A grinder mount must come off a robot's wrist quickly and go back to the same place. Your part stays on the robot, and the mount hangs from it. Origin: the tool axis, x along the grinder.

Above is a ring of Ø73 with a 31.46 spigot 3 long and a 6.02 pin hole, 7 deep, at x = 25. Its Ø22 bore holds wires and is open below: your part must close it, and squeeze the 1.5 O-ring that lies 1.1 deep in the spigot's end to 1.2. Four M6 x 45 screws on Ø50, at 45°, come up through your part and the 28 mm ring and bite 9 into the tool face.

Below is the mount's block, 104 x 88, which can be threaded and pinned anywhere near its edges and has pockets for the M6 heads. Beside the tool axis the wrist above is 46 in radius, and a hex key must pass it. On one side the arm reaches out over your part, 97 above it; the robot's last joint can be turned to bring screws out from under it, two at a time.

The tool weighs 4 kg and presses with 55 N at 0.22 m. The place is wet and dusty. 100 a year.

Two screw patterns have to share one plate: one stays done up, the other is opened often. I mill it from 6061, 104 x 88 x 10 like the block, from both faces, and anodise it.

On top, an Ø31.5 recess 3.1 deep takes the ring's spigot, and a pressed pin at x = 25 clocks it. The recess's floor has no hole, so it closes the ring's bore; 0.1 below the spigot, it squeezes the O-ring to 1.2. The M6 x 45 screws need 45 - 9 - 28 = 8 of grip, so their heads are let 2 into the underside.

The mount's screws go in from above at x = ±42, y = ±33. That is 53 from the axis, 7 outside the wrist, so a hex key passes beside it. Counterbores 4 deep sink low button heads and leave 6 under them. The grinding moment of 12 N·m is only about 144 N on a pair of these screws.

Two 6.02 holes in the underside, at y = ±34, take the block's pins, so the mount returns to its place. With both at x = 0 it would also go on turned by 180°, as screws and pins would fit just as well, and the robot would swing the disc where nobody expects it. So the hole at y = 34 sits at x = 10, and the mount fits only one way: turned, it stands off on its pins. I ask the block's designer to put the pin at y = 34 at x = 10 too, and to leave the other at x = 0.

The model, in CadQuery:

```python
"""Mount plate. z = 0 lies on the robot's tool face, 28 above the plate's top."""

import cadquery as cq

CLEARANCE = {2.5: 2.9, 3: 3.4, 4: 4.5, 5: 5.5, 6: 6.6, 8: 9}
COUNTERBORE = {2.5: 5, 3: 6, 4: 8, 5: 9.5, 6: 11}
LEAD_IN = 0.5
SLIP = 0.02
DOWEL_PRESS = 0.02
SEAM_PLAY = 0.1
ISO_CIRCLE = 50
ISO_M = 6
ISO_RECESS = 31.5
ISO_PIN = 6
ISO_PIN_DEPTH = 7
RING_H = 28
RING_SPIGOT = 3
BLOCK_L = 104
BLOCK_W = 88
PLATE_T = 10
PLATE_CORNER = 4
BLOCK_TOP = -RING_H - PLATE_T
BLOCK_SCREWS = (84, 66)
BLOCK_SCREW_GRIP = 6
BLOCK_PINS = 68
BLOCK_PIN_ASIDE = 10  # of one pin, so that the mount fits only one way
TOOL_SCREW_L = 45
TOOL_SCREW_BITE = 9
TOOL_SCREW_SEAT = TOOL_SCREW_BITE - TOOL_SCREW_L

top = cq.Workplane("XY", origin=(0, 0, -RING_H))
bottom = cq.Workplane("XY", origin=(0, 0, BLOCK_TOP))

# It stays on the ring; the whole mount comes off it by four screws that are reached from above, beside the wrist
plate = bottom.rect(BLOCK_L, BLOCK_W).extrude(PLATE_T).edges("|Z").chamfer(PLATE_CORNER)

# A bore with a lead-in
plate = (
    plate.copyWorkplane(top)
    .circle(ISO_RECESS / 2)
    .cutBlind(-(RING_SPIGOT + SEAM_PLAY))
    .faces(">Z")
    .edges("%CIRCLE")
    .chamfer(LEAD_IN)
)

result = (
    plate.copyWorkplane(top)
    .polarArray(ISO_CIRCLE / 2, 45, 360, 4)
    .hole(CLEARANCE[ISO_M])
    .copyWorkplane(top)
    .pushPoints([(ISO_CIRCLE / 2, 0)])
    .hole(ISO_PIN - DOWEL_PRESS, ISO_PIN_DEPTH)
    .copyWorkplane(top)
    .rarray(*BLOCK_SCREWS, 2, 2)
    .cboreHole(CLEARANCE[ISO_M], COUNTERBORE[ISO_M], PLATE_T - BLOCK_SCREW_GRIP)
    .copyWorkplane(bottom)
    .polarArray(ISO_CIRCLE / 2, 45, 360, 4)
    .circle(COUNTERBORE[ISO_M] / 2)
    .cutBlind(TOOL_SCREW_SEAT - BLOCK_TOP)
    .copyWorkplane(bottom)
    .pushPoints([(0, -BLOCK_PINS / 2), (BLOCK_PIN_ASIDE, BLOCK_PINS / 2)])
    .circle((ISO_PIN + SLIP) / 2)
    .cutBlind(ISO_PIN_DEPTH)
)
```
